Behind the clear glass top of a lit laboratory stirrer, something must hide the works and let light out only where it is wanted. From the stirring axis, the pane reaches 71 mm to each side, 82 mm to the rear and 133.5 mm to the front, where its edge bows at 570 mm radius; a notch of 9.3 mm radius surrounds a rod at (-61, 72.5). The notch meets the pane's side and rear edges in rounds of 4.5 mm radius, and the other three corners have 2.5 mm. Below lies a 104 mm light disc, lit from its rim and uneven for the outer 6.4 mm. A display with a 40.3 x 12.8 mm face is centred at (-18, -101.5), and indicator lamps sit at (-46, -97.5) and (44, -115). Touch electrodes sense through this layer, and the pane is bonded down through it. 4,000 are needed yearly.

The layer must be opaque, must not conduct, or the touch keys would be screened, and must carry a bond over its whole face. Black self-adhesive PET film, 0.5 mm thick, does all three and can be die-cut in one stroke.

The outline follows the pane, notch included, so no bright edge shows. The light window is 90 mm across: it covers the outer 7 mm of the disc, just past the 6.4 mm where single lamps can be seen. The display window is 42 x 14 mm, which leaves 0.6 mm or more round the display's face.

The indicator holes are 3 mm, the smallest that a steel-rule die cuts cleanly. The narrowest web, between an indicator and the display window, is 5.5 mm, so the film stays whole when it is peeled from its liner.

CAD program (CadQuery, mm):

```python
"""Bonding mask. Black film, laminated to the pane's back. The stirring axis is at (0, 25)."""

from math import sqrt
import cadquery as cq

GLASS_HALF, GLASS_FRONT, GLASS_REAR, GLASS_R = 71, -108.5, 107, 2.5
MASK_T = 0.5
BOW_R = 570  # of the pane's front edge
NOTCH_R, NOTCH_BLEND = 9.3, 4.5  # round the rod socket
STIR_AT, LIT_D = (0, 25), 90
DISPLAY_AT = (-18, -76.5)
DISPLAY_WINDOW = (42, 14)
WINDOW_R = 0.5
INDICATORS = [(-46, -72.5), (44, -90)]
INDICATOR_D = 3  # the smallest hole of a steel-rule die
ROD_AT = (-61, 97.5)


def pane(thickness):
    """Plate in the outline of the glass, with the notch for the rod socket."""
    half, front, rear = GLASS_HALF, GLASS_FRONT, GLASS_REAR
    corner = front + BOW_R - sqrt(BOW_R**2 - half**2)
    notch_x, notch_y = ROD_AT[0] + NOTCH_R, ROD_AT[1] - NOTCH_R
    return (
        cq.Workplane("XY")
        .moveTo(half, corner)
        .lineTo(half, rear)
        .lineTo(notch_x, rear)
        .lineTo(notch_x, notch_y)
        .lineTo(-half, notch_y)
        .lineTo(-half, corner)
        .threePointArc((0, front), (half, corner))
        .close()
        .extrude(thickness)
        # ends of the notch
        .edges("|Z")
        .filter(
            lambda e: e.Center().x < 0
            and e.Center().y > 0
            and (e.Center().x < 0.01 - half or e.Center().y > rear - 0.01)
        )
        .fillet(NOTCH_BLEND)
        # inner corner of the notch
        .edges("|Z")
        .edges(cq.selectors.NearestToPointSelector((notch_x, notch_y, thickness / 2)))
        .fillet(NOTCH_R)
        # corners of the glass
        .edges("|Z")
        .filter(lambda e: e.Center().y < 0 or e.Center().x > 0)
        .fillet(GLASS_R)
    )


window = (
    cq.Workplane("XY", origin=(*DISPLAY_AT, 0))
    .rect(*DISPLAY_WINDOW)
    .extrude(MASK_T)
    .edges("|Z")
    .fillet(WINDOW_R)
)
lit = cq.Workplane("XY").pushPoints([STIR_AT]).circle(LIT_D / 2).extrude(MASK_T)
indicators = cq.Workplane("XY").pushPoints(INDICATORS).circle(INDICATOR_D / 2).extrude(MASK_T)

result = pane(MASK_T).cut(lit).cut(window).cut(indicators)
```
